A hollow post in the middle of an umbrella's canopy rises with the runner and locks the open canopy to the boom. A cord passes through it. Measure from its upper end.

- Top: a moulded nose plugs in, 29.55 mm in diameter and 30 mm deep, its shoulder on the post's end. Two opposite sprung barbs, 5 mm round, must click in 20 mm down.
- Bottom: it stands in the runner's socket, 32.15 mm in bore, whose floor is 317.7 mm down. A 5 mm rivet crosses 27.5 mm above that floor.
- It slides in a guide bore of 32.25 mm.
- Gusts on one side of the canopy bend it with 63 N m.
- Rain runs through it.
- 40,000 a year are needed.

Bores of 32.15 and 32.25 mm outside and a 29.55 mm plug inside point to a stock tube of 31.75 × 1 mm. I take one rolled from galvanised strip, S250GD+Z275, sawn to 317.7 mm, drilled and powder coated; the coat brings it to about 31.85 mm, which still slides. Inside, though, the powder reaches only a few centimetres from each end, and in plain S235 rain would rust the bare middle of a 1 mm wall. The strip has about 0.02 mm of zinc on each face, within that 1 mm. The weld burns it off along the seam; outside, the powder covers that narrow line, and inside, the zinc beside it protects it. The sawn ends and the holes are cut bare, but there the powder reaches.

The barb holes are the delicate point. They are drilled 5.8 mm, not the 5.2 mm of the rivet's hole. Of the (5.8 - 5) / 2 = 0.4 mm beyond the barb, paint on the tube's end and in the hole takes 0.1, so 0.3 mm is left for the barbs to click home.

These holes cost strength: two of 5.8 mm at the outer fibre leave 76% of 692 mm³, reckoned on the 0.96 mm of steel under the zinc. With the whole 63 N m there, the stress is 63,000 / 526 = 120 MPa, about half of the 250 MPa yield.

CAD program (OpenSCAD, mm):

```openscad
// Stem. z = 0 at its upper end.

$fn = 96;

IN = 25.4;
RIVET_HOLE = 5.2;
HANGER_SHELF = 70;
STEM_D = 1.25 * IN;
STEM_WALL = 1;                               // galvanised strip S250GD+Z275, zinc included
HUB_BORE = 32.25;
PEG_R = 11.5;
PEG_BARB = 20;
BARB_HOLE = 5.8;                             // leaves the nose's barbs room to click into the coated stem
CROWN_Z = -130;
HUB_R = 40;
RUNNER_SEAT = 7.5;
RUNNER_RIVET = 35;
STRETCH = 10;
RIB_SLOPE = 13.7;
STRETCHER_L = 480;
BRACKET_AT = 475;
BRACKET_DROP = 21.5;
eps = 0.1;

function polar(radius, angle) = radius * [cos(angle), sin(angle)];

// The stretcher's joint on a rib of this slope (out, up).
function arm_joint(slope) =
    [HUB_R, CROWN_Z] + polar(BRACKET_AT, -slope) + polar(BRACKET_DROP, -90 - slope);

ARM_JOINT = arm_joint(RIB_SLOPE);
RUNNER_Z = ARM_JOINT.y - sqrt(pow(STRETCHER_L, 2) - pow(ARM_JOINT.x - HUB_R, 2));
PEG_SEAT = -HANGER_SHELF - 1.5 - (HUB_BORE / 2 - PEG_R);  // foot of the cone in the hanger that ends the stroke
STEM_TOP = PEG_SEAT - 0.75 - STRETCH;
STEM_L = STEM_TOP - RUNNER_Z - RUNNER_SEAT;
STEM_HOLES = [[-PEG_BARB, BARB_HOLE], [RUNNER_RIVET - RUNNER_SEAT - STEM_L, RIVET_HOLE]];

module stem() {
    difference() {
        translate([0, 0, -STEM_L])
            cylinder(d = STEM_D, h = STEM_L);
        translate([0, 0, -STEM_L - eps])
            cylinder(r = STEM_D / 2 - STEM_WALL, h = STEM_L + 2 * eps);
        for (hole = STEM_HOLES)
            translate([0, 0, hole[0]])
                rotate([90, 0, 0])
                    cylinder(d = hole[1], h = 2 * STEM_D, center = true);
    }
}

stem();
```
